This rail forms one long edge of a gate-valve housing and guides the carriage that moves the gate. Each valve has two, so 2,000 a year.

Take the bore axis as datum. The rail fills the 22 mm gap between two 304 walls, with its inner face 64 mm from centre; the walls reach out to 71 mm. Lengthwise they run from -73 mm to the open mouth at 233.5 mm. A 304 end bar butts against its inner face from -72 to -60 mm, and that joint must be vacuum-tight.

The carriage has bronze rollers, 16 mm in diameter and 4 mm wide, with axes 57.7 mm from centre. Their axes travel between -40 and 161 mm, and they enter through the mouth at assembly. At the mouth a bonnet ridge 0.6 mm wide presses a copper gasket onto the rail's end face, 68 mm from centre, at 200 N/mm. After welding, 0.4 mm is ground off walls and rails together there.

It works dry in vacuum, with atmosphere outside and a 200 °C bake.

One bar can be both vacuum wall and roller track. I saw it from 22 × 6 mm flat bar in 304, which welds to the walls, and mill a single groove. It is sawn 305.9 mm long, 0.4 mm more than drawn, and the extra at the mouth is ground off with the walls.

The rollers reach 65.7 mm from centre, 1.7 mm past the rail's face. A groove 2 mm deep leaves them 0.3 mm to its floor, and its 4.4 mm width leaves 0.2 mm on each side, so it also keeps the carriage midway between the walls.

The groove stops at -52 mm, 8 mm before the end bar. Run through, it would open a channel past that bar into the vacuum. The rollers need it only to about -45 mm.

At the mouth it flares to about 6.7 mm, so that the rollers find their way in. There 4 mm of solid metal remains under the groove, and the bonnet ridge lands in the middle of it. Atmosphere hardly loads this section: 0.1 × 22² / 2 / 4² = 1.5 MPa.

CAD program (build123d, mm):

```python
"""Side rail, as ground after welding.

x = 0 is its closed end, 72 mm before the bore axis; z = 0 is its inner face, 64 mm from centre.
"""

from build123d import *

END_X = -73
MOUTH_X = 233.5
SEAT_Y = 11
RAIL_T, RAIL_INSET = 6, 1
RAIL_X = END_X + RAIL_INSET
TRACK_W = 4.4
TRACK_DEPTH = 2
TRACK_X = -52
TRACK_FLARE = 8
CUT = Mode.SUBTRACT


def block(xs, ys, zs, mode=Mode.ADD):
    with Locations(tuple(sum(span) / 2 for span in (xs, ys, zs))):
        Box(*(abs(b - a) for a, b in (xs, ys, zs)), mode=mode)


def both(size):
    return -size / 2, size / 2


def track_outline():
    """The roller groove, flared where it runs out at the mouth."""
    mouth = MOUTH_X - RAIL_X
    side = [(TRACK_X - RAIL_X, TRACK_W / 2), (mouth - TRACK_FLARE, TRACK_W / 2), (mouth + TRACK_W, TRACK_FLARE / 2)]
    with BuildSketch() as s:
        Polygon(*[(x, -y) for x, y in side], *side[::-1], align=None)
        fillet(s.vertices(), 2)
    return s.sketch


with BuildPart() as p:
    block((0, MOUTH_X - RAIL_X), both(2 * SEAT_Y), (-RAIL_T, 0))
    extrude(track_outline(), -TRACK_DEPTH, mode=CUT)

result = p.part
```
